- Carries the thread of a speed-setting needle in a small air valve and keeps the needle from coming out.
- Datum: floor of a recess in the top of the brass valve stem; heights measured upward.
- Stem: 4.6 mm hole from −1.7 to 0, then the recess, 6.8 mm across, up to 0.6. A rim 0.35 mm thick stands round the recess.
- Needle: M3 x 0.35. Below its thread is a 3.3 mm land, which must stop at −1.6 when the valve is fully open.
- A lock nut is tightened down on the bush at +2.0 by finger, about 0.07 N m.
- Air pushes the needle upward with 9 N.
- The bush must neither turn nor lift.
- 125,000 a year.

Two separate features hold the bush. A knurl, 4.66 mm over its crests in the 4.6 mm hole, stops it turning. A flange 6.75 mm across sits on the recess floor, and the 45° cone above it takes the stem's rim, rolled inward, which stops it lifting.

The lower end lies at −1.6. The needle's 3.3 mm land cannot enter the M3 thread and stops there. The needle must therefore be screwed in from below before the bush is pressed home.

Above the cone a 6 mm neck rises to +2.0 and gives the lock nut a flat seat, clear of the rolled rim.

The bush is 3.6 mm long, which gives the 0.35 mm pitch about ten turns of thread. Free-cutting brass C360 suits a fine thread this small. It is turned, knurled and tapped from bar, then nickel plated.

The part in FreeCAD (millimetres):

```python
"""Needle bush, upright; the recess floor, the brief's datum, is at z = 14."""

import FreeCAD as App
import Part
from FreeCAD import Vector

EDGE = 0.3  # lead-in of bores and spigots
SMALL_EDGE = 0.15  # chamfer round the top of the neck
SEAT_PLAY = 0.05
STEM_TOP = 14.6
NEEDLE_THREAD = 3
NEEDLE_PITCH = 0.35
NEEDLE_TURNS = 8
BUSH_D, BUSH_TOP = 6, 16
BUSH_SEAT_D = 4.6
KNURL_TIGHT = 0.06
BUSH_FLANGE_D, BUSH_FLANGE_AT = 6.8, 14
NEEDLE_LAND_TOP = 9.6
BUSH_AT = NEEDLE_LAND_TOP + NEEDLE_TURNS * NEEDLE_PITCH  # the open needle stops under the bush


def half_section(*points):
    """The section of a round piece about Z, from (diameter, z) points."""
    corners = [Vector(d / 2, 0, z) for d, z in points]
    return Part.Face(Part.makePolygon(corners + corners[:1]))


def bush_neck_outline():
    """Neck and cone of the bush, from its top down to the flange."""
    return [(BUSH_D - 2 * SMALL_EDGE, BUSH_TOP), (BUSH_D, BUSH_TOP - SMALL_EDGE), (BUSH_D, STEM_TOP + (BUSH_FLANGE_D - BUSH_D) / 2),
            (BUSH_FLANGE_D - SEAT_PLAY, STEM_TOP + SEAT_PLAY / 2)]


d, flange = BUSH_SEAT_D + KNURL_TIGHT, BUSH_FLANGE_D - SEAT_PLAY
bush = half_section(
    (NEEDLE_THREAD, BUSH_AT), (d - 2 * EDGE, BUSH_AT), (d, BUSH_AT + EDGE), (d, BUSH_FLANGE_AT),
    (flange, BUSH_FLANGE_AT), *bush_neck_outline()[::-1], (NEEDLE_THREAD, BUSH_TOP)
).revolve(Vector(0, 0, 0), Vector(0, 0, 1), 360)

result = bush
Part.show(result)
```
